A bench machine has a bridge of two columns and a beam. This part encloses it from the deck up, and carries a drag chain on top. Datum: deck level, bridge's middle, front edge; y rearward.

- Columns: outer faces at x = ±368.5, M4 threads at y = 33.5 and 89.5, z = 50 and 270.
- Beam and covers beneath reach z = 463.4. There the front cover has a flange, from the front edge to y = 9.5. The chain lies at z = 470.
- A moving arm 80 mm wide passes up through the top at y = 10.5 to 20, reaches forward past the front edge from z = 468 up, and travels ±250 mm.
- Leads rise through a 27 x 34 mm bush (corners 8 mm) at x = -309, y = 85.
- The chain's end is held by M3 screws at x = -281, y = 77 and 93. Chain and leads: allow 20 N.
- A 3 mm key must reach a screw behind the left side at y = 30.5, z = 392.
- Base width 750 mm, bridge depth 125 mm. 300 a year.

One band, bent twice, closes both sides and the top without a seam. It is 5052 aluminium, which bends well, laser cut and powder coated black.

At 6.35 mm the sheet takes the chain's M3 threads directly, and the countersinks for the M4 side screws leave about 4 mm of straight hole. Strength is no issue: 20 N in the middle of 737 mm gives 3,685 N mm, or 5 MPa in the 104 mm that remain behind the slot.

The inner bend radius is 14 mm, over twice the thickness. The outside is 749.7 mm wide, within the base. The lower edges stand 0.5 mm off the deck.

The slot for the arm is 600 mm long and 21 mm deep from the front edge. That leaves 10 mm at each end of travel and 1 mm behind the arm. The screw holes are drilled in a jig after bending, so bend error doesn't shift them against the columns.

The model, in build123d:

```python
"""Arch."""

from functools import cache
from math import radians, tan
from build123d import *

COVER_T = 1.21
BEND_R = 1.5
PITCH = {3: 0.5, 4: 0.7, 5: 0.8, 6: 1, 8: 1.25}
CLEAR = {3: 3.4, 4: 4.5, 5: 5.5, 8: 9}
LEAD_IN = 0.4
DECK = 180
JACK_Z = 22.5
BRIDGE_Y, BRIDGE_TOP, ARCH_T, ARCH_R = (555, 680), 650, 6.35, 14
ARCH_GAP = (600, 21)  # where the carriage rises through the arch; the front cover's flange leaves 11.5 of the 21 open, too narrow for a 12 mm finger
COLUMN_X = 350.5
COLUMN_Y = 616.5
COLUMN_SIZE = (36, 120)
COLUMN_DOWELS = [(7, -28), (7, 28)]
ARCH_SCREW_ZS = (50, 270)
WEB_Y = 608
X_BELT_Z = 572
LINK = 25
LINKS = 31
ROLLING_LINKS = 17
CHAIN_Y = 640
CHAIN_FIXED = 90
CHAIN_END_HOLES = [(-21, -8), (-21, 8)]
CHAIN_ANCHOR = CHAIN_FIXED - (LINKS - ROLLING_LINKS) * LINK
ARCH_HOLE = (-309, CHAIN_Y, 27, 34, 8)  # x, y, width, length, corner


def top(z, points):
    return [Pos(x, y, z) for x, y in points]


def left(x, points):
    return [Pos(x, y, z) * Rot(0, -90, 0) for y, z in points]


def right(x, points):
    return [Pos(x, y, z) * Rot(0, 90, 0) for y, z in points]


def flanks(x, points):
    return left(-x, points) + right(x, points)


def shift(points, u, v):
    return [(a + u, b + v) for a, b in points]


def sunk(spots, depth):
    return [spot * Pos(0, 0, -depth) for spot in spots]


DOWN = (Align.CENTER, Align.CENTER, Align.MAX)
CUT = Mode.SUBTRACT


def drill(spots, d, depth, point=False):
    with Locations(*spots):
        Cylinder(d / 2, depth, align=DOWN, mode=CUT)
    if point:
        with Locations(*sunk(spots, depth)):
            Cone(0, d / 2, d / 2 / tan(radians(59)), align=DOWN, mode=CUT)


def tap(spots, m, depth, blind=False):
    drill(spots, m, depth)
    if blind:
        drill(spots, round(m - PITCH[m] + 0.01, 1), depth + 2.5 * PITCH[m], point=True)


def bevel(spots, d, width=LEAD_IN):
    with Locations(*spots):
        Cone(d / 2, d / 2 + width, width, align=DOWN, mode=CUT)


def countersink(spots, m, depth):
    drill(spots, CLEAR[m], depth)
    bevel(spots, CLEAR[m], (2.24 * m - CLEAR[m]) / 2)


def across(axis, start):
    """The sketch plane square to an axis: (y, z) for x, (x, z) for y, (x, y) for z."""
    return {"x": Plane.YZ.offset(start), "y": Plane.XZ.offset(-start), "z": Plane.XY.offset(start)}[axis]


ALONG = {"x": (1, 0, 0), "y": (0, 1, 0), "z": (0, 0, 1)}


def fold(axis, start, end, line, t=COVER_T, r=BEND_R):
    """Sheet bent about one axis. line follows one of its faces; the metal lies to the left of it."""
    ways = [(Vector(b) - Vector(a)).normalized() for a, b in zip(line, line[1:])]
    lefts = [Vector(-w.Y, w.X) for w in ways]
    other = [Vector(p) + (a + b) * (t / (1 + a.dot(b))) for p, a, b in zip(line, lefts[:1] + lefts, lefts + lefts[-1:])]
    with BuildSketch(across(axis, start)) as section:
        Polygon(*line, *[(p.X, p.Y) for p in other[::-1]], align=None)
        for k, (a, b) in enumerate(zip(ways, ways[1:]), 1):
            inner, outer = (other[k], Vector(line[k]))[:: 1 if a.cross(b).Z > 0 else -1]
            for corner, radius in ((inner, r), (outer, r + t)):
                fillet(section.vertices().sort_by_distance(corner)[0], radius)
    extrude(section.sketch, end - start, dir=ALONG[axis])


def window(spots, wide, long, radius, depth):
    for spot in spots:
        with BuildSketch(Plane(spot)) as sketch:
            if 2 * radius < min(wide, long):
                RectangleRounded(wide, long, radius)
            else:
                SlotOverall(max(wide, long), 2 * radius, rotation=90 * (long > wide))
        extrude(sketch.sketch, -depth, mode=CUT)


ARCH_X = COLUMN_X + COLUMN_SIZE[0] / 2 + ARCH_T
ARCH_SCREWS = [(COLUMN_Y + y, z) for _, y in COLUMN_DOWELS for z in ARCH_SCREW_ZS]
ANCHOR_SPOTS = [(CHAIN_ANCHOR + x, CHAIN_Y + y) for x, y in CHAIN_END_HOLES]


@cache
def make_arch():
    """The black band round the bridge. Its origin is on the deck, under its front edge."""
    height, y0 = BRIDGE_TOP - DECK, BRIDGE_Y[0]
    with BuildPart() as part:
        fold("y", 0, BRIDGE_Y[1] - y0, [(ARCH_X, 0.5), (ARCH_X, height), (-ARCH_X, height), (-ARCH_X, 0.5)], ARCH_T, ARCH_R)
        window(top(height, [(0, 0)]), ARCH_GAP[0], 2 * ARCH_GAP[1], 5, ARCH_T)
        window(top(height, [(ARCH_HOLE[0], ARCH_HOLE[1] - y0)]), *ARCH_HOLE[2:], ARCH_T)
        countersink(flanks(ARCH_X, shift(ARCH_SCREWS, -y0, 0)), 4, ARCH_T)
        tap(top(height, shift(ANCHOR_SPOTS, 0, -y0)), 3, ARCH_T)
        drill(left(-ARCH_X, [(WEB_Y - JACK_Z - y0, X_BELT_Z - DECK)]), CLEAR[4], ARCH_T)  # a key reaches the X belt's jack screw
    return part.part


result = make_arch()
```
